Job: a short pivot that carries one lifting link on the side of a steel block. Sizes are from the block's middle.
- The block's side face is 23 mm out. It has a 15 mm bore for the pivot, which opens into a crossing bore of 22 mm; a turning screw runs in that bore and must not be touched.
- The link runs on a dry flanged bush of 15 mm bore, from 25.1 to 34.1 mm out. The bush's flange faces the block, and the link must not wander along the pivot.
- Load across the pivot, through the bush: 3.2 kN in use, 9.3 kN if the lift jams.
- Motion: the link swings 26 degrees at each lift. Wear must stay in the bush.
- The link must come off for service.
- 1,600 are needed a year.

The pivot overhangs the block, so bending decides. In a jam the moment at the block's face is 9.3 kN × 6.6 mm = 61 N·m, which gives 185 MPa on 15 mm. Hardened 42CrMo4 carries that and gives the dry bush a hard, ground surface to run on.

It is turned in one piece with three steps. The inner end is ground to 15.03 mm for a press fit and stops 0.5 mm short of the crossing bore. A 22 mm collar, 2 mm thick, seats on the block's face: it sets the depth of pressing and gives the bush's flange a face to run against, with 0.1 mm of play. The outer end is ground to 14.96 mm for the bush.

A standard 15 mm circlip in a 14.3 mm groove holds the link and comes off with pliers. Beyond it the pin runs on 2 mm to back up the groove.

CAD program (CadQuery, mm):

```python
"""Seat pin."""

import cadquery as cq

LINK_T = 8
PIN_D = 15
LINK_BUSH = (17, 9, 23, 1)
SEAT_W = 46
SEAT_BORE = 22
PIN_COLLAR, PIN_PLAY, PRESS = (22, 2), 0.04, 0.03
SIDE_PLAY = 0.1
SHORT_X = SEAT_W / 2 + PIN_COLLAR[1] + SIDE_PLAY + LINK_BUSH[3]  # inner face of a short link
CLIP_T, CLIP_GROOVE, PIN_TIP = 1, {15: 14.3, 12: 11.5}, 2  # DIN 471
SHORT_CLIP_X = SHORT_X + LINK_T + SIDE_PLAY
JOURNAL = PIN_D - PIN_PLAY
SEAT_PIN = (((PIN_D + PRESS, SEAT_W / 2), (PIN_COLLAR[0], SEAT_W / 2 + PIN_COLLAR[1]), (JOURNAL, SHORT_CLIP_X + CLIP_T + PIN_TIP)), SEAT_BORE / 2 + 0.5, ((PIN_D, SHORT_CLIP_X),))


def pin(steps, start, grooves):
    part = cq.Workplane("XY")
    for (d, end), begin in zip(steps, [start, *[end for _, end in steps]]):
        part = part.union(cq.Workplane("XY", origin=(0, 0, begin)).circle(d / 2).extrude(end - begin))
    part = part.faces("<Z or >Z").edges().chamfer(0.5)
    for d, z in grooves:
        groove = cq.Workplane("XY", origin=(0, 0, z)).circle(d).circle(CLIP_GROOVE[d] / 2).extrude(CLIP_T + 0.1)
        part = part.cut(groove)
    return part


result = pin(*SEAT_PIN)
```
